- Side plate of a swivelling head that guides a 5 mm cable between two pulleys. Two plates stand 22.5 mm apart.
- Datum: the head's upright pivot axis, at mid-height; x points toward the user.
- Pulleys: 80 × 20 mm on 10 mm axles at x = 60 mm, 41 mm above and below the middle.
- Both plates are carried by a steel web between them, 56 mm high, from x = 7.9 to 12.7 mm. The pivot's tube lies behind x = 7.9.
- At rest a round cable stop, 38 mm in diameter, nests against both pulleys, centred at x = 100.6 mm. It must not touch the plates.
- Worst load: 700 N upward on the upper axle, shared by both plates.
- The cable must not slip down beside a pulley.
- In view; sweat and wiping. 1,600 a year.

Each plate takes 350 N at 47 mm from the web, or 16.6 N·m. Over the web's full 56 mm height, sheet of 3.04 mm sees only about 10 MPa. Mild steel is enough, laser-cut, tumbled, welded to the web and powder-coated.

The outline is a figure of eight. Each lobe has a radius of 37.5 mm, 2.5 mm inside the pulley's rim. The gap beside the pulley is 1.25 mm, too narrow for a 5 mm cable to slip into.

The lobes are joined by a 56 mm high strip from the tube's face to x = 77 mm. The cable stop reaches back to x = 81.6 mm, so it seats on the pulleys and not on the plates. Corners between strip and lobes have 5 mm radii. The axle holes are 10.3 mm, which lets the axles through after welding.

The model, in FreeCAD:

```python
"""Swivel cheek, lying flat: y is the head's height, and z = 0 is a face of the plate, not the pivot axis."""

import FreeCAD as App
import Part
from FreeCAD import Vector

SHEET = 3.04
PIN_HOLE = 10.3
HUB_D = 15.875
WEB_H, HEAD_REACH, HEAD_PITCH, LOBE_R, WAIST = 56, 60, 82, 37.5, 17

lobes = [Vector(HEAD_REACH, way * HEAD_PITCH / 2, 0) for way in (-1, 1)]

web = Part.makeBox(
    HEAD_REACH + WAIST - HUB_D / 2, WEB_H, SHEET, Vector(HUB_D / 2, -WEB_H / 2, 0)
)
heads = []
for p in lobes:
    head = Part.makeCylinder(LOBE_R, SHEET, p)
    # Turn the seam towards y = 0, where the web swallows it
    head.rotate(p, Vector(0, 0, 1), -90 if p.y > 0 else 90)
    heads.append(head)
piece = web.multiFuse(heads).removeSplitter()

# Inner corners where the lobes meet the strip (here named web; not the steel web between the plates)
corners = [
    e for e in piece.Edges
    if e.BoundBox.ZLength > SHEET / 2
    and e.CenterOfMass.x > HUB_D
    and abs(e.CenterOfMass.y) < WEB_H / 2 + 1
]
piece = piece.makeFillet(5, corners)

holes = [Part.makeCylinder(PIN_HOLE / 2, SHEET + 2, p - Vector(0, 0, 1)) for p in lobes]
result = piece.cut(holes)

Part.show(result)
```
